- Anchors the instep strap of a footplate at the plate's edge.
- Strap: webbing 22 wide and 2 thick. Its end is threaded through the part, folded back and stitched into an eye.
- Footplate: 8 thick, with one M4 thread in its edge; a spacer, 8 diameter and 2 thick, lies between plate and part.
- The strap pulls straight away from the screw, tightened by hand to about 200 N.
- The part may swing on its screw to follow the strap.
- It sits beside the shoe, near skin and laces, and gets wet when the floor is mopped.
- 80 a year.

Wet floors and webbing that chafes on every edge point to 304, laser-cut from 2 mm sheet and tumbled until the edges are round. A coating would wear off under the strap.

One 4.5 mm hole takes the screw, so the tab can turn into line with the strap before the screw is tight. The slot begins 12 from it, clear of the screw's head. It is 5 wide, so 2 mm webbing threads easily, and 27 long for 22 of strap.

The bar beyond the slot carries the pull. It is 5 wide: 2 × 5² / 6 = 8.3 mm³. Taken as a simple beam it sees 200 × 27 / 8 = 675 N mm, or 81 MPa. It would start to bend at about 500 N.

The outline narrows from 34 at the strap to a rounded end, 12 wide, beyond the screw, so nothing catches a lace.

The part in CadQuery (millimetres):

```python
"""Strap tab."""

import cadquery as cq

INSTEP_W = 22
STRAP_TAB_T, STRAP_TAB_SLOT, STRAP_TAB_BAR = 2, (12, 17), 5
CLEAR = {3: 3.4, 4: 4.5, 5: 5.5, 6: 6.6, 8: 9, 10: 11}  # clearance holes


def make_strap_tab():  # origin: its screw
    (near, far), half = STRAP_TAB_SLOT, INSTEP_W / 2 + STRAP_TAB_BAR + 1
    return (
        cq.Workplane("XY")
        .polyline([
            (-7, -6),
            (near - 2, -half),
            (far + STRAP_TAB_BAR, -half),
            (far + STRAP_TAB_BAR, half),
            (near - 2, half),
            (-7, 6),
        ])
        .close()
        .extrude(STRAP_TAB_T)
        .edges("|Z").edges("<X").fillet(5)
        .edges("|Z").edges("<Y or >Y").fillet(4)
        .faces(">Z").workplane(origin=(0, 0, 0))
        .pushPoints([((near + far) / 2, 0)])
        .slot2D(INSTEP_W + far - near, far - near, 90)
        .cutThruAll()
        .pushPoints([(0, 0)])
        .hole(CLEAR[4])
    )


result = make_strap_tab()
```
